One gearmotor drives both front wheels of a rail cart, and this shaft takes torque across to the far wheel. It runs between two gear couplings whose flange planes are 450 mm apart. Each coupling's flexible hub starts 3 mm inside its flange plane and is 70 mm long. It has a 45 mm bore with a keyway 14 mm wide and 3.8 mm deep, and a set screw that presses on the key 15 mm from the hub's inner end. The hubs tilt by up to 1 degree and also carry the shaft's weight.

The shaft turns at 21 rpm in both directions. If one wheel slips, it sees the full peak torque of 471 N m. It works in a dusty warehouse, and we need 60 a year.

Because the couplings tilt, the shaft sees torque and hardly any bending, so it needs no shoulders or bearing seats. Bright C45 bar at 45 mm h9 fits the hubs as drawn. Only its ends are faced and chamfered 1 mm, and its keyways milled.

Its length is 450 − 2 × 3 = 444 mm, which brings each end level with its hub's outer face. The keyways take 14 × 9 × 63 mm keys and are 5.5 mm deep, centred 35 mm from each end. That is the middle of the hub, so the set screw lands on the key. They are closed at both ends, so a key can't creep out.

Counting only the 39.5 mm left under a keyway, 471 N m gives about 39 MPa in shear. On the key's 49 mm of straight flank, 21 kN presses with about 120 MPa, which C45 carries.

The part in FreeCAD (millimetres):

```python
"""Line shaft. Bright bar h9. It hangs in the crowned teeth of its two couplings, and so carries torque but no bending."""

import FreeCAD as App
import Part
from FreeCAD import Vector

SIDES = (-1, 1)
UP = Vector(0, 0, 1)
AHEAD = Vector(1, 0, 0)
LEAD_IN = 1
GAUGE = 1200
FLANGE_PLAY = 6
FLANGE_FACE = 29
HUB_Y = GAUGE / 2 - FLANGE_PLAY - FLANGE_FACE
SHAFT_KEY = (14, 9, 63, 5.5, 3.8)
LINE_SHAFT, SHAFT_GAP, SEAL_LAND_END = 45, 3, 165  # the shaft floats between two couplings; the axles step down to its size this far from their wheels' hubs
COUPLING_HUB = (70, 70)
HOLLOW_SHAFT = (80, 210)
DRIVE_ENDS = (SEAL_LAND_END + COUPLING_HUB[1], SEAL_LAND_END + HOLLOW_SHAFT[1] + COUPLING_HUB[1])  # from a wheel's hub to its axle's inner end: the axle without the gearmotor, and the one that carries it
COUPLING_Y = [s * (HUB_Y - end) for s, end in zip(SIDES, DRIVE_ENDS)]  # where their flanges meet
SHAFT_LENGTH = COUPLING_Y[1] - COUPLING_Y[0] - 2 * SHAFT_GAP
KEY_IN = COUPLING_HUB[1] / 2  # from a shaft's end to the middle of its key
KEY_Y = [s * (SHAFT_LENGTH / 2 - KEY_IN) for s in SIDES]


def keyway(d, key, z):
    """A closed keyway along z, toward +x."""
    x = d / 2 - key[3]
    r = key[0] / 2
    h = key[2] / 2 - r
    a, b = Vector(x, -r, z - h), Vector(x, -r, z + h)
    c, e = Vector(x, r, z + h), Vector(x, r, z - h)
    slot = Part.Wire([
        Part.LineSegment(a, b).toShape(),
        Part.Arc(b, Vector(x, 0, z + h + r), c).toShape(),
        Part.LineSegment(c, e).toShape(),
        Part.Arc(e, Vector(x, 0, z - h - r), a).toShape(),
    ])
    return Part.Face(slot).extrude(AHEAD * key[1])


shaft = Part.makeCylinder(LINE_SHAFT / 2, SHAFT_LENGTH, UP * (-SHAFT_LENGTH / 2), UP)
shaft = shaft.makeChamfer(LEAD_IN, [e for e in shaft.Edges if isinstance(e.Curve, Part.Circle)])
for z in KEY_Y:
    shaft = shaft.cut(keyway(LINE_SHAFT, SHAFT_KEY, z))

result = shaft
Part.show(result)
```
